A crawler's wheel is driven by magnets through a closed wall, which also carries the wheel. This is that wall. Datum: its mounting face, z outward along the axle.

- Side plate: spigot 76.7 × 4 mm, O-ring 77 × 2 mm round it, pad 96 mm across; six M3 on radius 44.2 mm from 36°, a 3 mm dowel at 66°.
- Inside: magnets turn at radius 38 mm, z = 12 to 42. Their rotor is hollow to 57 mm diameter; its hub ends at z = 37.
- Outside: a pressed wear sleeve, bore 79.8 mm, z = 11 to 26. Beyond diameter 82 mm the wheel starts at z = 9.7; its thrust face is at z = 47.7.
- A fixed shaft, 14 mm, pressed in and sealed; its 25 mm collar seats at z = 48.5, with a 3 mm dowel 9.7 mm off axis at 90°, which is straight up. The shaft carries a holding magnet that must point at the floor.
- Sea water at 0.5 MPa; 260 N sideways at the tyre, radius 86 mm; 135 N of weight at z = 43.
- Non-magnetic; 300 a year.

Every tenth of a millimetre here weakens the magnetic drive, yet the wall must stand 0.5 MPa. Between a 76.8 mm bore, 0.4 mm clear of the magnets, and a 79.9 mm outside, 1.55 mm is left. Hoop stress is 0.5 × 40 / 1.55 = 13 MPa. Buckling governs: an endless tube of this size would collapse at about 1.2 MPa, and the closed end and flange help further.

Aluminium 6061 is non-magnetic and turns cleanly to a thin wall from bar. It does cost some eddy-current drag. Anodising protects it from the sea.

The end is 4.5 mm thick, too short a grip for the fixed shaft. A 30 mm boss therefore stands into the rotor's hollow and makes the seat 10.5 mm long.

The O-ring sits in a rebate 1.5 mm deep, which squeezes its 2 mm cord by a quarter. Skid and weight make 28 N m at the flange; with the 260 N pulling outward as well, the worst M3 screw takes about 255 N.

CAD program (FreeCAD, mm):

```python
"""Housing. The closed wall between the two rings of magnets."""

import math
import FreeCAD as App
import Part
from FreeCAD import Vector


def polar(r, angle, centre=(0, 0)):
    return centre[0] + r * math.cos(math.radians(angle)), centre[1] + r * math.sin(math.radians(angle))


def ring_of(count, r, start=0):
    return [polar(r, start + k * 360 / count) for k in range(count)]


DOWEL_D = 3
DOWEL_PLAY = 0.1
FLANGE_X = 79
PLATE_T = 6
PAD_H = 3
PAD_X = FLANGE_X + PLATE_T + PAD_H
HOUSING_D, HOUSING_BORE, HOUSING_DEPTH, HOUSING_END_X = 79.9, 76.8, 43, 135.5
SEAT_BOSS_D, SEAT_BOSS_Z = 30, 38  # the fixed shaft's seat stands into the rotor's cup
HOUSING_FLANGE_D, HOUSING_FLANGE_T, HOUSING_SEAL_D, HOUSING_SEAL_H = 96, 5, 82, 1.5
HOUSING_SCREW_R = 44.2
HOUSING_SCREWS, HOUSING_DOWEL = ring_of(6, HOUSING_SCREW_R, 36), polar(HOUSING_SCREW_R, 66)  # turned so that their threads clear a bearing for the motor's pinion in the side plate, on the crawler's left and right alike; the dowel lets the housing on one way only
SLEEVE_X = 99
SLEEVE_D = 80.5
NOSE_D = 25
COLLAR_X = 136.5
SEAT_D = 14
SHAFT_DOWEL, SHAFT_DOWEL_DEPTH = (0, 9.7), 8.3  # it enters before the seat grips, and so aims the holding magnet at the floor
CLEAR = {2: 2.4, 2.5: 2.9, 3: 3.4, 4: 4.5, 5: 5.5, 6: 6.6}


def turned(points):
    """A solid about z through corners (diameter, z); a third number chamfers the corner."""
    corners = [Vector(d / 2, 0, z) for d, z, *_ in points]
    outline = []
    for i, (corner, (_, _, *edge)) in enumerate(zip(corners, points)):
        if edge:
            for neighbour in (corners[i - 1], corners[(i + 1) % len(corners)]):
                direction = (neighbour - corner).normalize()
                outline.append(corner + direction * edge[0])
        else:
            outline.append(corner)
    profile = Part.Face(Part.makePolygon(outline + [outline[0]]))
    return profile.revolve(Vector(0, 0, 0), Vector(0, 0, 1), 360)


def drilled(z, points, d, depth):
    """Plain holes down into a face at height z."""
    return [Part.makeCylinder(d / 2, depth, Vector(x, y, z - depth)) for x, y in points]


def journal(x):
    """The end that a wheel runs on, from the wear sleeve's shoulder to the hole for the fixed shaft, for a piece whose z = 0 lies at x."""
    return [(SLEEVE_D, SLEEVE_X - x), (HOUSING_D, SLEEVE_X - x), (HOUSING_D, HOUSING_END_X - x, 0.8), (NOSE_D, HOUSING_END_X - x), (NOSE_D, COLLAR_X - x, 0.4), (SEAT_D, COLLAR_X - x, 0.6)]


def housing_blank():
    return [(HOUSING_SEAL_D, 0), (HOUSING_FLANGE_D, 0, 0.3), (HOUSING_FLANGE_D, HOUSING_FLANGE_T, 0.5), (SLEEVE_D, HOUSING_FLANGE_T), *journal(PAD_X),
            (SEAT_D, SEAT_BOSS_Z), (SEAT_BOSS_D, SEAT_BOSS_Z), (SEAT_BOSS_D, HOUSING_DEPTH), (HOUSING_BORE, HOUSING_DEPTH),
            (HOUSING_BORE, HOUSING_SEAL_H, 0.3), (HOUSING_SEAL_D, HOUSING_SEAL_H)]


holes = drilled(HOUSING_FLANGE_T, HOUSING_SCREWS, CLEAR[3], HOUSING_FLANGE_T)
holes += drilled(HOUSING_FLANGE_T, [HOUSING_DOWEL], DOWEL_D + DOWEL_PLAY, HOUSING_FLANGE_T)
holes += drilled(COLLAR_X - PAD_X, [SHAFT_DOWEL], DOWEL_D + DOWEL_PLAY, SHAFT_DOWEL_DEPTH)

result = turned(housing_blank()).cut(holes)
Part.show(result)
```
